This is the moving plate of a holding brake. Springs at radius 51 push it with 960 N against a friction ring of 75 to 92 mm; a magnet draws it back by 0.2 mm. The magnet's two poles, 46 to 62 mm and 90 to 114 mm across, send 1.5 mWb through the plate. Three fixed sleeves, 9 mm thick, stand at radius 51.5, 120° apart. They guide the plate and take its half of the brake's 28 N m. They are 16 mm long and also have to hold the 8 mm friction ring and the 0.2 mm gap. The plate works dry, inside a closed motor, and 3,000 are built a year.

The sleeves leave 16 - 8 - 0.2 = 7.8 mm for the plate. That suits the flux: between the poles it crosses π × 62 × 7.8 = 1,520 mm² at about 1 T, well below saturation in S235.

The outline matches the poles, 114 mm outside and 46 mm inside. It is flat, so it is laser-cut. Both faces are then ground, because an error in thickness or flatness goes straight into a gap of 0.2 mm. Blackening adds next to nothing, and the slight protection it gives is enough inside a closed motor. It must be ordered without the usual oil, which would let the friction ring slip.

The sleeves run in slots 9.4 mm wide that are open at the rim. Closed holes would leave only 57 - 56.2 = 0.8 mm of steel outside them. Half of 28 N m is 14 N m, or 14 / (3 × 0.0515) = 91 N on each slot's flank. The play of 0.2 mm on each side lets the plate slide without jamming.

The model, in build123d:

```python
"""Armature."""

import math
from build123d import *

BRAKE_D = 114
BRAKE_BORE = 46
BRAKE_LEAD_A = -35
ARMATURE_T = 7.8
SLEEVE_R = 51.5
SLEEVE_D = 9
SLEEVE_PLAY = 0.4
SLEEVE_ANGLES = [BRAKE_LEAD_A + 60 + 120 * i for i in range(3)]


def polar(r, degrees):
    return r * math.cos(math.radians(degrees)), r * math.sin(math.radians(degrees))


def turned(point, degrees):
    """A point (x, y), turned about the origin."""
    c, s = polar(1, degrees)
    return point[0] * c - point[1] * s, point[0] * s + point[1] * c


def finger(point, width, degrees, reach=30):
    """The outline of a slot: a round end about the point, and straight sides running off at that angle."""
    a, b, c, d, tip = [Vector(*point) + Vector(*turned(p, degrees)) for p in ((0, -width / 2), (reach, -width / 2), (reach, width / 2), (0, width / 2), (-width / 2, 0))]
    return Face(Wire([Edge.make_line(a, b), Edge.make_line(b, c), Edge.make_line(c, d), Edge.make_three_point_arc(d, tip, a)]))


SLEEVES = [polar(SLEEVE_R, a) for a in SLEEVE_ANGLES]

with BuildPart() as armature:
    with BuildSketch():
        Circle(BRAKE_D / 2)
        Circle(BRAKE_BORE / 2, mode=Mode.SUBTRACT)
        add([finger(p, SLEEVE_D + SLEEVE_PLAY, a) for p, a in zip(SLEEVES, SLEEVE_ANGLES)], mode=Mode.SUBTRACT)
    extrude(amount=ARMATURE_T)

result = armature.part
```
